At the top of two light masts on a model submarine, a folded bracket carries a marker lamp. The mast is a carbon tube, 16 mm outside and 12 inside, cut square. The bracket's foot is 4 mm thick and has one 5.5 mm hole on the mast's axis. Design what goes between them.

The bracket must come off for a new lamp, and it can be turned to any heading before it is tightened. The tube mustn't be drilled, and its end mustn't be crushed or split.

Under water at 2.5 m/s, drag on lamp and bracket bends this joint with about 0.8 N m. The water is fresh, and the masts are often wet for days. Two a year.

Carbon tube holds no thread and dislikes point loads, so the thread goes into a small plug bonded into its end. It is turned from 6061 bar and parted off.

The plug is turned to 11.9 for the 12 mm bore, which leaves 0.05 all round for anodising and adhesive, and goes in 20 mm. A 2 mm collar, as wide as the tube, covers the cut end and gives the bracket a metal seat, so tightening the screw squeezes the collar and not the carbon.

An M5 thread, 12 deep, sits on the axis: one screw holds the bracket at any heading. An M5 × 12 engages 8 mm of it. Levering over the collar's 8 mm radius, 0.8 N m pulls the screw with 100 N. On 750 mm² of bond that is 0.13 MPa. Round the thread 3.4 mm of metal remains.

A bare plug won't do on masts that stay wet for days: aluminium that touches carbon in water corrodes, even in fresh water. The collar sits on the cut fibres, and nothing centres the plug in the bore, so adhesive alone can't be trusted to keep the two apart. Before bonding, the plug is anodised 0.015 thick, with the thread masked, which still leaves 0.04 all round for adhesive; the adhesive also covers the cut end under the collar.

CAD program (build123d, mm):

```python
"""Mast plug."""

from build123d import *

MAST_D = 16
MAST_BORE = 12
MAST_THREAD_L = 12
PITCH = {3: 0.5, 4: 0.7, 5: 0.8, 6: 1, 8: 1.25, 10: 1.5, 12: 1.75, 16: 2}


def each(frames, *places):
    return [frame * place for frame in frames for place in places]


def outline(*corners):
    """The half section of a round piece through corners (diameter, z), each with its chamfer if it has one."""
    spots, points = [Vector(corner[0] / 2, corner[1]) for corner in corners], []
    for k, (corner, spot) in enumerate(zip(corners, spots)):
        neighbours = (spots[k - 1], spots[(k + 1) % len(spots)])
        points += [spot + (other - spot).normalized() * corner[2] for other in neighbours] if len(corner) > 2 else [spot]
    with BuildSketch(Plane.XZ) as section:
        with BuildLine():
            Polyline(*points, close=True)
        make_face()
    return section.sketch


def drilled(places, d, depth):
    with Locations(*places):
        Hole(d / 2, depth)


def tapped(places, d, depth, under=0):
    """A blind thread, with its core hole two pitches deeper."""
    mouths = each(places, Pos(0, 0, -under))
    drilled(mouths, d, depth)
    drilled(mouths, round(d - PITCH[d], 1), depth + 2 * PITCH[d])


# Sizes before anodising, 0.015 thick with the thread masked, which keeps the aluminium off the carbon
d, length, collar = MAST_BORE - 0.1, 22, 2
with BuildPart() as plug:
    revolve(outline((0, 0), (MAST_D, 0), (MAST_D, -collar), (d, -collar), (d, -length, 0.5), (0, -length)), Axis.Z)
    tapped([Pos()], 5, MAST_THREAD_L)

result = plug.part
```
